A pallet camera of 0.65 kg stands over a truck's lid between two supports, and this one holds its far side; the camera must return to the same place each time the lid has been off. With x from the load face, y from the centreline and z from the floor, the camera's flank is at y 27, with M4 threads at x -74, z 383 and 415, and cooling grooves from x -56 to -36, upward from z 352. Below, two steel sleeves 10 mm across come up through the lid to z 331.5, from a seat at z 323 that stays on the truck. M5 screws go down through them into the seat at x -76 and -44, y 41, and a 5 mm dowel stands up from the seat between them at x -60, to z 335. The near support has the same at y -41; 200 are needed a year, for indoor use.

The load is a few newtons, so stiffness and repeatable position count. An angle of 3 mm S355 with one bend joins the camera's upright flank to the level seat.

The foot is 52 mm long, which spreads the two M5 screws, and reaches to y 49. Between the screws a slot 5.02 wide along x and 6 long along y fits the dowel, so the screws only clamp and the dowels locate: the near support's, in a round hole, fixes the camera's place, and this one its heading. The slot is milled in a jig after bending, because a bend shifts a hole cut in the flat.

With a round hole here, like the near support's, the two would leave only about 0.01 of play across the truck. The camera's width and the paint on its flanks can vary by 0.1 or more, and coats of 0.08 on both supports set the feet another 0.16 apart, so the feet might not go down over both dowels. The slot gives 0.5 each way. The foot's screw holes are 6 for the same reason: coated, they are 5.84 and give the screws 0.42 each way, where holes of 5.5 would leave 0.17.

The upright is 52 mm wide at its root, where bending is greatest. It narrows to 26 at z 371 and stays behind x -60 from there on, so most of each cooling groove is open to the air. Its top is at z 426, 11 above the upper screw. The outline and the other holes are laser cut, and the piece is powder coated with the dowel's slot plugged, as a coat of 0.08 would close its width from 5.02 to 4.86.

CAD program (build123d, mm):

```python
"""Far camera cheek."""

from build123d import *

DOWEL_FIT = 0.02
LID_TOP = 331
SLEEVE_TOP = LID_TOP + 0.5  # the screws clamp the sleeves, and not the lid
CAMERA_W = 54
CAMERA_BRACKET_T, CAMERA_BRACKET_X, CAMERA_BRACKET_TOP, CAMERA_BRACKET_W = 3, (-86, -34), 426, 98
CAMERA_SCREWS = [(-74, 415), (-74, 383)]
CAMERA_FOOT_X = (-76, -44)
CAMERA_FOOT_Y = 41
SEAT_POST_Y = 24
CAMERA_FEET, SEAT_POSTS = [[(x, side * y) for side in (-1, 1) for x in CAMERA_FOOT_X] for y in (CAMERA_FOOT_Y, SEAT_POST_Y)]
CAMERA_DOWELS = [(sum(CAMERA_FOOT_X) / 2, side * CAMERA_FOOT_Y) for side in (-1, 1)]


def rounded_polygon(*corners):
    """A face through corners (u, v) or (u, v, radius)."""
    with BuildSketch(mode=Mode.PRIVATE) as sketch:
        with BuildLine():
            Polyline(*[c[:2] for c in corners], close=True)
        make_face()
        for u, v, *radius in corners:
            if radius and radius[0]:
                fillet(sketch.vertices().sort_by_distance((u, v, 0))[0], radius[0])
    face = sketch.sketch.face()
    return face if face.normal_at().Z > 0 else -face


def strip(corners, thickness, radius):
    """The section of a bent strip. The corners lie on its outside, and it bends to the left; radius is the inner one."""
    points = [Vector(*c) for c in corners]
    lefts = [(b - a).normalized().rotate(Axis.Z, 90) for a, b in zip(points, points[1:])]
    inner = [p + (a + b) * (thickness / (1 + a.dot(b))) for p, a, b in zip(points, [lefts[0], *lefts], [*lefts, lefts[-1]])]
    bends = [0, *[1] * (len(points) - 2), 0]
    return rounded_polygon(*[(p.X, p.Y, k * (radius + thickness)) for p, k in zip(points, bends)], *[(p.X, p.Y, k * radius) for p, k in zip(inner, bends)][::-1])


def facing(point, way):
    """The place at a point whose Z points along way."""
    return Plane(point, z_dir=way).location


def drilled(places, diameter, depth):
    """Cutters for holes that go down the Z of each place."""
    return [place * Solid.make_cylinder(diameter / 2, depth, Plane.XY.offset(-depth)) for place in places]


def on_plane(plane, points):
    return [plane.location * Pos(*point) for point in points]


CHEEK_FOOT = Plane.XY.offset(SLEEVE_TOP + CAMERA_BRACKET_T)

inner = CAMERA_W / 2
back, front = CAMERA_BRACKET_X
with BuildPart() as cheek:
    section = strip([(inner, CAMERA_BRACKET_TOP), (inner, SLEEVE_TOP), (CAMERA_BRACKET_W / 2, SLEEVE_TOP)], CAMERA_BRACKET_T, CAMERA_BRACKET_T)
    extrude(Plane.YZ.offset(back) * section, amount=front - back)
    side = rounded_polygon((back, LID_TOP), (front, LID_TOP), (front, LID_TOP + 22), (back + 26, LID_TOP + 40), (back + 26, CAMERA_BRACKET_TOP, 6), (back, CAMERA_BRACKET_TOP, 6))
    extrude(Plane.XZ * side, amount=CAMERA_W, both=True, mode=Mode.INTERSECT)
    add(drilled([facing((x, inner + CAMERA_BRACKET_T, z), (0, 1, 0)) for x, z in CAMERA_SCREWS], 4.5, CAMERA_BRACKET_T), mode=Mode.SUBTRACT)
    add(drilled(on_plane(CHEEK_FOOT, CAMERA_FEET[2:]), 6, CAMERA_BRACKET_T), mode=Mode.SUBTRACT)
    with BuildSketch(CHEEK_FOOT):  # a slot across the truck, as the camera's width and the paint move this foot
        with Locations(CAMERA_DOWELS[1]):
            SlotOverall(6, 5 + DOWEL_FIT, rotation=90)
    extrude(amount=-CAMERA_BRACKET_T, mode=Mode.SUBTRACT)

result = cheek.part
```
